At the foot of a drone's landing leg, this part holds the leg to a level skid. Everything is measured from the skid's axis, which is 16 mm above the ground. The skid is a 16 mm carbon tube that runs straight through; the leg is a 25 mm carbon tube, square to the skid but leaning 17° from upright. Its end stands 13 mm up the leg's line. Both tubes have 3.4 mm holes across the leg and the skid, at the axis and 50 mm up. Foam sleeves further along the skid should meet the ground first, so keep this part at least 5 mm off it. A hard landing brings 400 N. Mud, spray and stones are normal. 1,200 a year.

Two round tubes crossing at a right angle suit a piece of round bar: 30 mm 6061, turned and bored for the leg, then bored across for the skid. The leg is glued into a bore 59 mm deep, 2.4 diameters, so the joint holds the leg's line without play. Its floor leaves 5 mm of metal above the skid. One M3 bolt crosses each tube, on flats cut into the round side so that head and nut sit square.

The heel needs care because of the lean. Cut off flat 10 mm below the skid's axis, its lower corner would hang only 2 mm above the ground. So the heel is rounded at 10 mm about the skid, with flanks that rise at 25°. The lowest point is then 10 mm below the axis whichever way the leg leans, and 6 mm stays clear. Under the skid that leaves just under 2 mm of wall.

CAD program (CadQuery, mm):

```python
"""Skid tee. Origin on the skid's axis; y runs along the skid, and z up the leg's line, which leans 17 degrees from upright."""

from math import cos, radians, sin, tan
import cadquery as cq

GLUE_PLAY = 0.1                 # bond line of a tube in its socket, on the diameter
LEAD_IN = 0.5
M3_CLEAR = 3.4
LEG_D = 25
SKID_D = 16
FITTING_D = 30                  # outside diameter of the tee
TEE_L, TEE_FLOOR, TEE_BOLT_Z = 72, 13, 50
TEE_HEEL, TEE_HEEL_SLOPE = 10, 25       # the heel is rounded about the skid, and hangs 6 mm above the floor
SPOT_D, SPOT_SPAN = 8, 28       # spot faces of the cross bolts


def cross_bolt_hole(z):
    """A clear hole along x with a spot face on each side."""
    spot = (
        cq.Workplane("YZ", origin=(SPOT_SPAN / 2, 0, z))
        .circle(SPOT_D / 2)
        .extrude(FITTING_D - SPOT_SPAN)
    )
    hole = cq.Workplane("YZ", origin=(0, 0, z)).circle(M3_CLEAR / 2).extrude(FITTING_D / 2, both=True)
    return hole.union(spot).union(spot.mirror("YZ"))


def tee_outline():
    """The skid tee seen along the skid."""
    slope, reach = radians(TEE_HEEL_SLOPE), FITTING_D / 2 + 1
    point = -TEE_HEEL / cos(slope)
    heel_x, heel_z = TEE_HEEL * sin(slope), -TEE_HEEL * cos(slope)
    return (
        cq.Workplane("XZ")
        .moveTo(-heel_x, heel_z)
        .threePointArc((0, -TEE_HEEL), (heel_x, heel_z))
        .lineTo(reach, point + reach * tan(slope))
        .lineTo(reach, TEE_L)
        .lineTo(-reach, TEE_L)
        .lineTo(-reach, point + reach * tan(slope))
        .close()
    )


tee = (
    cq.Workplane("XY", origin=(0, 0, -TEE_HEEL - 1))
    .circle(FITTING_D / 2)
    .extrude(TEE_HEEL + 1 + TEE_L)
    .faces(">Z")
    .edges()
    .chamfer(1)
    .intersect(tee_outline().extrude(FITTING_D, both=True))
    .faces(">Z")
    .workplane(origin=(0, 0, TEE_L))
    .cskHole(LEG_D + GLUE_PLAY, LEG_D + GLUE_PLAY + 2 * LEAD_IN, 90, depth=TEE_L - TEE_FLOOR)
)
skid = cq.Workplane("XZ").circle((SKID_D + GLUE_PLAY) / 2).extrude((FITTING_D + 1) / 2, both=True)
tee = tee.cut(skid).cut(cross_bolt_hole(0)).cut(cross_bolt_hole(TEE_BOLT_Z))

result = tee
```
